At the front edge of a biosafety cabinet, room air at 0.133 m³/s and part of the used air are drawn down through a loose grille on which users rest their forearms, and which must take a 200 N elbow without lasting damage. It lies between walls 1,232 mm apart; measured forward from the cabinet's rear face and up from its base, it rests on a box rail at 566 to 606, whose top is at 64.5, and on a ledge at 736 to 762, whose top is at 35.4 with a 9.5 mm upstand in front, while the work tray begins at 585. Seven 2 mm ribs at 190 mm pitch are welded beneath it between 607 and 740; it is lifted out by hand, autoclaved, and cleaned with ethanol or rinsed bleach, and 2,000 are needed a year.

Strength between the holes decides the sheet. I take 2 mm 304 stainless, and even so an elbow between two ribs gives an estimated 186 MPa against a yield of 205, which has to be tested. A turret punches the holes; brake and rolls shape the front. Punching and cutting leave sharp edges, and forearms and gloved fingers meet them: before bending, the blank is brushed on both faces until all cut edges are rounded by 0.3 mm. That costs a little strength between the holes, where sharp edges would give 180 MPa.

Seven staggered rows hold 756 holes of 8 mm, with 3 mm webs in every direction, wider than the sheet is thick. With a row of 6 mm holes farther forward, the open area is about 0.04 m², so the room air alone passes at about 3.3 m/s. The main rows begin 4 mm in front of the rail, so it blocks none of them.

The front edge turns down with an 18 mm outer radius, as forearms lie on it. An 18 mm foot below stands on the ledge behind the upstand. The grille is 1,220 mm long, 6 mm clear at each wall, and a 20 mm finger hole near each end lifts it.

The part in FreeCAD (millimetres):

```python
"""Grille, in its place in the cabinet: x = 0 is the rear face, with the front toward -x, and z = 0 is the base."""

import FreeCAD as App
import Part
from FreeCAD import Vector
import math

SIDES = 1, -1
T = 1.5
LEAN, TOE = 10, -742  # the cabinet's front leans back by this angle, and meets the base here
CHIN, NOTCH = 32, (-709, 17)  # a slant under the front, and a point on it; the ledge begins where it meets the front
DECK = 66
RAIL_X = -586
NOSE_X = -760
GRILLE_T = 2
TRAY_L = 1220
FINGER_AT = [(-692, k * 592) for k in SIDES]
FINGER_D = 20
EDGE_BREAK = 0.3  # radius on all cut edges, brushed before bending


def at_height(z, n=0):
    return TOE + z * math.tan(math.radians(LEAN)) - n / math.cos(math.radians(LEAN)), z


def at_chin(n):
    rise = math.tan(math.radians(CHIN))
    return at_height((NOTCH[1] + (NOTCH[0] - at_height(0, n)[0]) * rise) / (1 + rise * math.tan(math.radians(LEAN))), n)


ledge, top = at_chin(0)[1] + T, DECK - T + GRILLE_T


def skin(n):
    """Points along the bent sheet's section, n in from its outside: line, arc, line, arc, line."""
    x, low, high = NOSE_X + n, ledge + n, top - n
    r_top, r_low = 16 + GRILLE_T - n, 2 * GRILLE_T - n
    k = 1 - math.cos(math.radians(45))
    points = [
        (RAIL_X - 1, high),
        (x + r_top, high), (x + k * r_top, high - k * r_top), (x, high - r_top),
        (x, low + r_low), (x + k * r_low, low + k * r_low), (x + r_low, low),
        (NOSE_X + 18, low),
    ]
    return [Vector(px, -TRAY_L / 2, pz) for px, pz in points]


def skin_edges(p):
    return [
        Part.LineSegment(p[0], p[1]).toShape(),
        Part.Arc(p[1], p[2], p[3]).toShape(),
        Part.LineSegment(p[3], p[4]).toShape(),
        Part.Arc(p[4], p[5], p[6]).toShape(),
        Part.LineSegment(p[6], p[7]).toShape(),
    ]


near, far = skin(0), skin(GRILLE_T)
edges = skin_edges(near)
edges.append(Part.LineSegment(near[-1], far[-1]).toShape())
edges += skin_edges(far[::-1])
edges.append(Part.LineSegment(far[0], near[0]).toShape())
section = Part.Face(Part.Wire(edges))
grille = section.extrude(Vector(0, TRAY_L, 0))
corners = near[0], near[-1], far[0], far[-1]
cut_edges = [  # the sheet's outline, without the bend lines
    edge
    for edge in grille.Edges
    if edge.BoundBox.YLength < 1 or any((v.Point - p).Length < 0.01 for v in edge.Vertexes for p in corners)
]
grille = grille.makeFillet(EDGE_BREAK, cut_edges)


def hole(x, y, radius):
    """Cuts a hole with rounded rims. The rounds end 0.002 outside the sheet, so that they cross its faces cleanly."""
    low, high = top - GRILLE_T - 0.002, top + 0.002
    mouth, k = radius + EDGE_BREAK, EDGE_BREAK * (1 - math.cos(math.radians(45)))
    points = [
        (mouth, low - 1),
        (mouth, low), (radius + k, low + k), (radius, low + EDGE_BREAK),
        (radius, high - EDGE_BREAK), (radius + k, high - k), (mouth, high),
        (mouth, high + 1),
    ]
    p = [Vector(x + px, y, pz) for px, pz in points]
    axis = Part.makePolygon([p[-1], Vector(x, y, high + 1), Vector(x, y, low - 1), p[0]])
    return Part.Face(Part.Wire(skin_edges(p) + axis.Edges)).revolve(Vector(x, y, 0), Vector(0, 0, 1), 360)


holes = [
    hole(RAIL_X - 28 - 9.5 * row, 2.75 * (-1) ** row + 11 * (i - 53.5), 4)
    for row in range(7)
    for i in range(108)
]
holes += [hole(NOSE_X + 32, 22 * (i - 26.5), 3) for i in range(54)]  # secondary holes under the forearms
holes += [hole(x, y, FINGER_D / 2) for x, y in FINGER_AT]
grille = grille.cut(Part.makeCompound(holes))

result = grille
Part.show(result)
```
